Background: a robot's two rocking axle beams are coupled by links with ball eyes. Each eye sits in a fork, and something must hold its ball in the middle.

- The fork is 24 wide inside. The ball is 16 wide, with flat faces about 15.4 across.
- An M12 bolt, A4-80, runs through fork and ball; the fork's holes are 12.2.
- The eye's housing is 12 wide. The ball shows in a round mouth 18.8 across on each face.
- The housing tilts up to 7° on the ball and must touch nothing else.
- The bolt clamps the whole stack, and a link pulls with up to 7 kN across it.
- Outdoors, wet and muddy.
- 96 a year, two to each eye.

Fork and ball leave (24 - 16) / 2 = 4 mm on each side, so that is the ring's length. The bolt sets the bore at 12.2 mm, the same as the fork's holes.

The outside diameter is the real choice. Under 15.4 mm the ring would leave part of the ball's flat face unsupported. Over 18.8 mm it would overhang the housing's face, which comes closer as the eye tilts. At 17 mm it covers the whole face and still stays inside the mouth.

I turn it from 17-4PH stainless bar, bought in condition H1150 so that no heat treatment follows, drill it, part it off and face it, so both ends are square to the bore and the clamped stack stays straight. Stainless needs no coating, which would creep under the bolt's clamping force. The outer edges have a 0.3 mm chamfer.

The usual 304 would be too soft for this ring. Tightened to 70% of its yield, the bolt clamps with 0.7 × 600 × 84.3 = 35 kN. That is about 320 MPa on the ring's section of π/4 × (17² - 12.2²) = 110 mm², and about 510 MPa where it meets the ball's narrower face, 69 mm². Annealed 304 yields near 200 MPa, so the ring would squash and the bolt would lose clamp. 17-4PH in condition H1150 yields at about 720 MPa, 1.4 times the highest of these pressures, so the ring keeps its length.

The part in FreeCAD (millimetres):

```python
"""Link spacer."""

import FreeCAD as App
import Part
from FreeCAD import Vector

BALL_W = 16
LINK_HOLE = 12.2
FORK_GAP = 24

height = (FORK_GAP - BALL_W) / 2

# 17-4PH stainless, condition H1150: the bolt's clamp would squash 304
spacer = Part.makeCylinder(17 / 2, height)
# Outer corners are chamfered.
spacer = spacer.makeChamfer(0.3, [e for e in spacer.Edges if isinstance(e.Curve, Part.Circle)])
spacer = spacer.cut(Part.makeCylinder(LINK_HOLE / 2, height + 2, Vector(0, 0, -1)))

result = spacer
Part.show(result)
```
